Inside the valve box of a vacuum gripper, three valves need a common seat that feeds them all with compressed air: 6 bar, up to 200 L/min in total and 90 through any one valve.

Each valve is 24 wide and 96 long, takes its air through a 6 mm hole in the middle of its underside, and is held by two M4 screws 84 mm apart along its length. The supply comes through a G1/8 elbow with a 16 mm round body, screwed in at one end of the row. The seat lies on the box's 1.5 mm sheet floor, which has four M5 clearance holes on a 30 x 50 mm rectangle, 30 along the row. From that rectangle's centre there is 55 mm of room along the row away from the elbow, and 55 mm to each side.

The box rides on the hoist, so keep it light. 30 a year.

One drilled block replaces separate hoses and tees. It is sawn from 6061-T6 flat bar, light and easy to tap, 90 x 100 x 20 mm.

The valves stand at 30 mm pitch, which leaves 6 mm between them. A gallery of 8.8 mm, the tapping size for G1/8, runs 80 mm in from one end at mid-height, so only one end needs a thread. Three 6 mm holes drop into it from the top. At 6 bar the full 200 L/min shrinks to about 29, and moves at 8 m/s in the gallery.

The thickness follows from the elbow. With its centre 10 mm up, its 8 mm radius clears the floor by 2 mm.

Six M4 threads at ±42 mm hold the valves. Four M5 threads come up from below, 12 mm deep and 25 mm to the side of the gallery, so they can't break into it.

The model, in build123d:

```python
"""Valve base. One gallery feeds all three valves from below."""

from build123d import *

UP = (0, 0, 1)
DOWN = (0, 0, -1)
RIGHT = (1, 0, 0)
BOTH = (-1, 1)
G18 = 9.73
G18_CORE = 8.8
AIRWAY_D = 6
PORT_DEEP = 8
BASE_L = 90
BASE_W = 100
BASE_T = 20
BASE_SCREWS = (30, 50)
VALVE_XS = (-30, 0, 30)
VALVE_SCREWS = 84
GALLERY_L = BASE_L - 10


def grid(dx, dy):
    return [(a * dx / 2, b * dy / 2) for a in BOTH for b in BOTH]


def slab(xs, ys, zs, r=0, mode=Mode.ADD):
    """Extrudes a rectangle, with corners of radius r."""
    with BuildSketch(Plane.XY.offset(zs[0])) as outline:
        with Locations((sum(xs) / 2, sum(ys) / 2)):
            Rectangle(abs(xs[1] - xs[0]), abs(ys[1] - ys[0]))
        if r:
            fillet(outline.vertices(), r)
    extrude(outline.sketch, zs[1] - zs[0], mode=mode)


def span(width, middle=0):
    return middle - width / 2, middle + width / 2


def bosses(d, points, way, length, mode=Mode.ADD):
    with BuildSketch(*[Plane(point, z_dir=way) for point in points]) as circles:
        Circle(d / 2)
    extrude(circles.sketch, length, dir=way, mode=mode)


def holes(d, points, way, depth):
    bosses(d, points, way, depth, Mode.SUBTRACT)


def pierce(d, points, thickness):
    """Holes through a plate that lies on z = 0."""
    holes(d, [(x, y, 0) for x, y in points], UP, thickness)


with BuildPart() as base:
    slab(span(BASE_L), span(BASE_W), (0, BASE_T))
    holes(G18_CORE, [(-BASE_L / 2, 0, BASE_T / 2)], RIGHT, GALLERY_L)
    holes(G18, [(-BASE_L / 2, 0, BASE_T / 2)], RIGHT, PORT_DEEP)
    holes(AIRWAY_D, [(x, 0, BASE_T) for x in VALVE_XS], DOWN, BASE_T / 2)
    pierce(4, [(x, y) for x in VALVE_XS for y in span(VALVE_SCREWS)], BASE_T)
    holes(5, [(x, y, 0) for x, y in grid(*BASE_SCREWS)], UP, 12)

result = base.part
```
